This part drives one rubber track of a small field robot from a hub on the gearbox shaft. Twenty are needed a year.

Datum: the shaft axis and the track's centre plane.
- The track's inner face wraps at radius 88 mm. Its drive windows are 24 mm long, 14 mm wide and 48 mm apart, through a belt 9 mm thick. Tread bars between the windows rise 9 mm more.
- Guide horns stand 17 mm either side of the centre plane and reach 16 mm inward.
- The hub has a 45 mm pilot and an 80 mm flange whose face is 5 mm from the centre plane. Four M6 threads lie on a 62 mm circle; the screws come from the other side.
- Torque is 60 N m rated and 150 N m peak, both ways.
- It runs in mud and wet soil, which must not pack between wheel and track.

Everything here lies in one plane, so a flat 10 mm disc of S235 does the job. It is laser-cut, drilled, tumbled and zinc plated.

Twelve teeth at 48 mm give a pitch radius of 91.7 mm, which lies inside the belt when its inner face rests on the 88 mm rim. Each tooth is 22 mm long at the root, leaving 1 mm at each end of the window, and tapers to 12 mm so it enters and leaves cleanly. It stands 13 mm high: through the belt, but 5 mm short of the tread's top. The 10 mm thickness leaves 2 mm each side in the window.

Peak torque puts 150 / 0.0917 = 1,640 N on the teeth. If one tooth took it all at its tip, its root would see 1,640 x 13 / 807 = 26 MPa.

The bore of 45.3 mm slips over the pilot. Six 32 mm holes let mud through.

CAD program (FreeCAD, mm):

```python
"""Sprocket."""

import math
import FreeCAD as App
import Part
from FreeCAD import Vector

CLEAR = {3: 3.4, 4: 4.5, 5: 5.5, 6: 6.6, 8: 9, 10: 11}
SPROCKET_TEETH, SPROCKET_T, TOOTH_H, TOOTH_W = 12, 10, 13, (22, 12)
WHEEL_R = 88
DRIVE_HUB_D = 45
DRIVE_PCD = 62


def disc(x, y, r):
    """A cylinder through the full thickness of the sprocket."""
    return Part.makeCylinder(r, SPROCKET_T, Vector(x, y, -SPROCKET_T / 2))


DRIVE_BOLTS = [(DRIVE_PCD / 2 * math.cos(math.radians(a)), DRIVE_PCD / 2 * math.sin(math.radians(a))) for a in range(45, 360, 90)]
SPROCKET_BORE = DRIVE_HUB_D + 0.3


def make_sprocket():
    root, tip = TOOTH_W
    points = [(WHEEL_R - 3, -root / 2), (WHEEL_R, -root / 2), (WHEEL_R + TOOTH_H, -tip / 2), (WHEEL_R + TOOTH_H, tip / 2), (WHEEL_R, root / 2), (WHEEL_R - 3, root / 2)]
    outline = Part.makePolygon([Vector(x, y, -SPROCKET_T / 2) for x, y in points + points[:1]])
    tooth = Part.Face(outline).extrude(Vector(0, 0, SPROCKET_T))
    teeth = [tooth.rotated(Vector(0, 0, 0), Vector(0, 0, 1), i * 360 / SPROCKET_TEETH) for i in range(SPROCKET_TEETH)]
    sprocket = disc(0, 0, WHEEL_R).multiFuse(teeth).removeSplitter()

    holes = [disc(60 * math.cos(math.radians(a)), 60 * math.sin(math.radians(a)), 16) for a in range(0, 360, 60)]  # lets the mud through
    holes.append(disc(0, 0, SPROCKET_BORE / 2))
    holes += [disc(x, y, CLEAR[6] / 2) for x, y in DRIVE_BOLTS]
    return sprocket.cut(holes)


result = make_sprocket()
Part.show(result)
```
